Inside a 10 kV transformer's off-load tap switch, this part turns ±32° and carries three bridging contacts, at 90°, 210° and 330°.

Heights are from the bridges' middle plane. Each bridge is two 24 mm rollers, 12 mm apart face to face, on an upright 3 mm pin. The pin sits at 45.6 mm radius and is pushed in to 44 when it crosses a fixed contact. It is held by a radial plunger, 6.85 x 21 mm, with its inner end at radius 29.6. Behind that a spring, 6.3 mm across and 12 long, pushes with 20 to 33 N.

The earthed spindle, 11.94 mm, comes down to +32.5. Its cross pin, 4 x 20 mm, lies at +39.5, along 0°–180°. A fixed 24.6 mm hole surrounds you just below a fixed face at +50.

Hand torque is 2.2 N m. Keep 30 mm of surface between bridges and cross pin. It works in oil at up to 100 °C; 1,200 a year.

Three live bridges must be turned by an earthed spindle, so the body itself has to be the insulation. Phenolic stands hot oil and is compression moulded. The spindle's seat, plunger bores and pin hole are drilled afterwards in an indexing jig, which sets their angles.

Each arm is 11 mm high, so the rollers straddle it with 0.5 mm on either side. It ends at radius 42, which is 0.5 mm short of the roller pin at its innermost. The 7 mm bore guides 12 mm of the seated plunger and holds the spring behind it. Arms 13 mm wide leave about 3 mm beside the bore.

The stem rises to +49.5. Between the arms' tops and the cross pin's hole lie 32 mm of its surface. It is 24 mm thick at the top, 0.3 mm clear of the fixed hole. At 2.2 N m the pin presses with 2.2/0.016 = 138 N a side, or 9 MPa on 4 × 4 mm.

From below the stem is cored 24 mm deep, which leaves walls of about 7 mm.

The model, in build123d:

```python
"""Rotor. Origin on its axis, level with the arms' undersides: 5.5 mm below the bridges' middle plane."""

from math import cos, radians, sin, sqrt, tan
from build123d import *

DRILL_POINT = 0.3
DRAFT = 1
COVER_Z = 1068
TAP_STEP = 16
DIAL_T = 5
BOSS_UP = 5
BOSS_DOWN = 23
SPINDLE_D = 12
CROSS_PIN_D = 4
BASE_H = 37
CONTACT_R = 62
CONTACT_D = 12
ROTOR_R, ROTOR_T, ROTOR_ARM_W, ROTOR_STEM_D, ROTOR_WEB, ROTOR_SEAT_L = 42, 11, 13, 24, 12, 19
ROLL_D = 24
ROLL_PIN_L = 20
ROLL_DOWN = 3
PLUNGER_D = 7
PLUNGER_EYE = 16
SPRING_L = 12
PHASE_ANGLES = (210, 90, 330)  # middle of each phase's six contacts
DIAL_Z = COVER_Z + BOSS_UP
HANDLE_Z = DIAL_Z + DIAL_T + 0.3
BOSS_Z = COVER_Z - BOSS_DOWN
BASE_Z = BOSS_Z - BASE_H
PLUNGER_Z = BASE_Z - ROLL_DOWN - ROLL_PIN_L / 2
ROTOR_Z = PLUNGER_Z - ROTOR_T / 2
ROTOR_TOP = BOSS_Z - 0.5
CROSS_PIN_ZS = (ROTOR_TOP - 10, HANDLE_Z + 20)
BRIDGE_R = CONTACT_R * cos(radians(TAP_STEP / 2)) - sqrt(((ROLL_D + CONTACT_D) / 2) ** 2 - (CONTACT_R * sin(radians(TAP_STEP / 2))) ** 2)
PLUNGER_R = BRIDGE_R - PLUNGER_EYE
SPRING_R = PLUNGER_R - SPRING_L
BARREL_L = ROTOR_R - SPRING_R
UP = (Align.CENTER, Align.CENTER, Align.MIN)
DOWN = (Align.CENTER, Align.CENTER, Align.MAX)


def outline(corners, plane=Plane.XZ):
    """A polygon whose corners are (u, v), or (u, v, radius) where rounded."""
    with BuildSketch(plane) as sketch:
        with BuildLine():
            Polyline([corner[:2] for corner in corners], close=True)
        make_face()
        for u, v, radius in (corner for corner in corners if len(corner) == 3):
            fillet(sketch.vertices().sort_by_distance((u, v, 0))[0], radius)
    return sketch.sketch


def drilled(d, depth):
    """The room of a blind hole under the origin, with the drill's point."""
    with BuildPart(mode=Mode.PRIVATE) as part:
        revolve(outline([(0, 0), (d / 2, 0), (d / 2, -depth), (0, -depth - DRILL_POINT * d)]), Axis.Z)
    return part.part


def lean(height):
    """How far a moulded wall draws in over its height."""
    return height * tan(radians(DRAFT))


def rotor_moulding():
    """A hollow stem with an arm for each phase"""
    height, stem, seat = ROTOR_TOP - ROTOR_Z, ROTOR_STEM_D / 2, SPINDLE_D / 2
    with BuildPart() as part:
        with BuildSketch():
            with PolarLocations(ROTOR_R / 2, 3, PHASE_ANGLES[1]):
                RectangleRounded(ROTOR_R, ROTOR_ARM_W, 2)
        extrude(amount=ROTOR_T, taper=DRAFT)
        Cone(stem + lean(height), stem, height, align=UP)
        Cone(seat, seat - 1, height - ROTOR_SEAT_L - ROTOR_WEB, align=UP, mode=Mode.SUBTRACT)
        with Locations((0, 0, height)):
            Cone(seat - 1, seat - 0.5, ROTOR_SEAT_L, align=DOWN, mode=Mode.SUBTRACT)
    return part.part


seat, for_plunger = drilled(SPINDLE_D, ROTOR_SEAT_L), drilled(PLUNGER_D, BARREL_L)
with BuildPart() as part:
    add(rotor_moulding())
    with Locations((0, 0, ROTOR_TOP - ROTOR_Z)):
        add(seat, mode=Mode.SUBTRACT)
    with Locations([Rot(0, 0, angle) * Pos(ROTOR_R, 0, ROTOR_T / 2) * Rot(0, 90, 0) for angle in PHASE_ANGLES]):
        add(for_plunger, mode=Mode.SUBTRACT)
    with Locations(Pos(0, 0, CROSS_PIN_ZS[0] - ROTOR_Z) * Rot(0, 90, 0)):
        Hole(CROSS_PIN_D / 2)

result = part.part
```
